All cables of a kitchen machine but the heater's leave its control cabinet downward, through the bottom that you are to design. 150 a year.

Use the cabinet's front right corner as datum. Its walls are 2 mm stainless sheet. They enclose a rectangle of 181 mm to the left and 270 mm to the rear, measured outside, and stand on your piece. The two right-hand corners are rounded by 4 mm; the left side is the door's opening.

The mains lead, 13 mm thick, needs an M25 gland near the left rear. The other cables go in five bundles, each through a rubber grommet for a 25 mm hole in 2 mm sheet. Three bundles run to the right, two of them into the machine's base. Two run to a moving column at the front left. The thickest cable in them is 7 mm.

The cabinet hangs 200 mm above a bench that gets wet.

The bottom closes the cabinet and sorts the cables by where they go. It is one flat blank of 2 mm stainless 304, cut by laser with all its holes and welded under the walls. The grommets ask for that gauge, and it matches the walls.

The outline follows the cabinet, 181 × 270 mm, with 3 mm at the two rounded corners. The walls have 4 mm there, so the plate stands out by 0.4 mm at each, which the weld covers.

The three grommet holes for the bundles to the right stand in a row 68 mm from the right wall, at 100, 160 and 220 mm from the front. The two for the column lie further left and forward, 138 mm from the right, at 60 and 120 mm. So the two groups don't cross below the plate. In each row 35 mm of metal stays between the holes, enough for the grommets' rims.

The mains gland has a hole of 25.4 mm at the left rear, 55 mm clear of the nearest grommet hole, so its nut can be turned.

The grommets alone don't keep water out. Their bores are 20 mm, and even the fullest bundle fills only about a third of its own, so splashes from the bench could reach the mains parts above. Each of the five bores is therefore packed with non-hardening sealing putty for cable entries, once its cables are in and before the cabinet is switched on. The putty is pressed between the cables too, and out over the grommet's rim above and below, so that it can't drop out. Whoever changes a cable later packs its bore anew.

CAD program (build123d, mm):

```python
"""Gland plate.

The origin is the machine's, on the bench; x runs to the right, y to the rear and z up.
The cabinet's front right corner stands at x = -332, y = 560, and the plate's underside at z = 200.
"""

import math
from build123d import *

WALL_T = 2
FRAME_TUBE = 60
POST_X = -302
POST_Y = 590
CABINET_LEFT, CABINET_RIGHT, CABINET_FRONT, CABINET_REAR = -515, POST_X - FRAME_TUBE / 2, POST_Y - FRAME_TUBE / 2, 830
CABINET_Z = 200
MAINS_GLAND, CABINET_GROMMETS = (-480, 780), [(-400, 780), (-400, 720), (-400, 660), (-470, 620), (-470, 680)]
X, Y, Z = Vector(1, 0, 0), Vector(0, 1, 0), Vector(0, 0, 1)
CUT = Mode.SUBTRACT
DOWN = (Align.CENTER, Align.CENTER, Align.MAX)
POINT = math.tan(math.radians(31))  # a drill's cone, for each mm of radius


def XY(z=0):
    return Plane.XY.offset(z)


def seat(point, way):
    """A place on a face whose outside lies toward way."""
    return Plane(point, Y if abs(Vector(way).X) > 0.99 else X - Vector(way) * X.dot(Vector(way).normalized()) / Vector(way).length, way).location


def outline(*corners):
    """A closed sketch. A third number rounds a corner or, if negative, chamfers it."""
    if sum(a[0] * b[1] - a[1] * b[0] for a, b in zip(corners, corners[1:] + corners[:1])) < 0:
        corners = corners[::-1]
    points, spans = [Vector(c[0], c[1]) for c in corners], []
    for k, (p, corner) in enumerate(zip(points, corners)):
        size = corner[2] if len(corner) > 2 else 0
        back, on = (points[k - 1] - p).normalized(), (points[(k + 1) % len(points)] - p).normalized()
        half = math.radians(back.get_angle(on)) / 2
        reach = size / math.tan(half) if size > 0 else -size
        crown = p + (back + on).normalized() * (size / math.sin(half) - size) if size > 0 else None
        spans.append((p + back * reach, crown, p + on * reach))
    edges = []
    for (a, crown, b), after in zip(spans, spans[1:] + spans[:1]):
        if crown is not None:
            edges.append(Edge.make_three_point_arc(a, crown, b))
        edges += [Edge.make_line(p, q) for p, q in ((a, b if crown is None else a), (b, after[0])) if (p - q).length > 1e-5]
    return Face(Wire(edges))


def drill(places, d, depth, pointed=False):
    with Locations(*places):
        Cylinder(d / 2, depth, align=DOWN, mode=CUT)
        if pointed:
            with Locations((0, 0, -depth)):
                Cone(0, d / 2, d / 2 * POINT, align=DOWN, mode=CUT)


def on(datum, way, points):
    return [datum * seat(p, way) for p in points]


def on_top(datum, z, points, way=Z):
    return on(datum, way, [(u, v, z) for u, v in points])


HERE = Location()
CABINET_MOUTH = CABINET_LEFT + WALL_T


def cabinet_end(z):
    extrude(XY(z) * outline((CABINET_MOUTH, CABINET_FRONT), (CABINET_RIGHT, CABINET_FRONT, 3), (CABINET_RIGHT, CABINET_REAR, 3), (CABINET_MOUTH, CABINET_REAR)), WALL_T)


with BuildPart() as plate:
    cabinet_end(CABINET_Z)
    drill(on_top(HERE, CABINET_Z + WALL_T, CABINET_GROMMETS), 25, WALL_T)  # the grommets are packed with sealing putty round their cables
    drill([Pos(*MAINS_GLAND, CABINET_Z + WALL_T)], 25.4, WALL_T)

result = plate.part
```
